The winch's lower tray hangs from four plastic ears at the corners of the rim above it, each by one M5 screw put in from above. Both plastic pieces vary in size, so the hole in the ear is 7 mm wide and the screw may stand up to 1 mm off its middle. The screw's head is only 8.5 mm across. Design what goes between head and ear.

From the hole's middle, the ear's outer edge is 10 mm away and 41 mm long. The ear widens from there at 45° on both sides. The wall of the case rises 13 mm from the hole on the inner side.

When the load swings, one corner can pull with about 260 N. It is exposed to rain. Four per craft, 240 a year.

On a 7 mm hole an 8.5 mm head bears on a rim of 0.75 mm, and on almost nothing at one side if the screw stands off centre. That rim is 18 mm². The pull of 260 N alone is 14 MPa on it, which the plastic can bear, but tightening the screw to 2 N m presses with some 2 kN, or 110 MPa, and would sink the head. A plate with a close 5.5 mm hole gives the head a full seat wherever the screw ends up, and spreads its press over the ear. Through 1.5 mm of sheet the 8.5 mm widen to some 11.5 mm, which leaves 65 mm² round the hole: 2 kN are then 31 MPa, and the plastic can bear that.

I use the room that the ear offers instead of a round washer. The plate is a trapezium 21 mm deep, 41 mm wide at the outer edge and 83 mm along the case before its corners are rounded. It keeps just inside the ear's edge and 1.4 mm off the wall. That shape also stops it from turning as the screw is tightened.

It is 1.5 mm 5052 sheet, which doesn't rust, laser-cut, tumbled and anodised. The outer corners have 6 mm radii, as they are the ones that hands meet.

CAD program (build123d, mm):

```python
"""Ear plate. Lies on a corner of the rim, with y toward the case."""

import math
from build123d import *

CLEAR = {3: 3.4, 4: 4.5, 5: 5.5, 6: 6.6, 8: 9}  # clearance holes
CASE_HALF = 163
CASE_FACET = 58
WRAP_T = 1
SKIRT_EAR = 29
EAR_PLATE_T = 1.5
FITTING_R = 204
CUT = Mode.SUBTRACT


def outline(corners):
    """A face through corners (x, y), rounded where a radius follows."""
    with BuildSketch(mode=Mode.PRIVATE) as sketch:
        Polygon(*[c[:2] for c in corners], align=None)
        for x, y, *radius in corners:
            if radius:
                fillet(sketch.vertices().sort_by_distance((x, y, 0))[0], radius[0])
    return sketch.sketch


CASE_OUT = CASE_HALF + WRAP_T
CASE = (CASE_OUT + 2, CASE_OUT + 2, CASE_FACET + 1, CASE_FACET + 1)

inner, outer = (FITTING_R - (2 * half - facet) / math.sqrt(2) for half, facet in ((CASE_OUT + 1, CASE_FACET), (CASE[0] - 0.5, SKIRT_EAR)))
tip = SKIRT_EAR / math.sqrt(2)
half = [(tip, outer, 6), (tip + inner - outer, inner, 1.5)]
with BuildPart() as plate:
    with BuildSketch():
        add(outline(half + [(-x, *rest) for x, *rest in half[::-1]]))
        Circle(CLEAR[5] / 2, mode=CUT)
    extrude(amount=EAR_PLATE_T)

result = plate.part
```
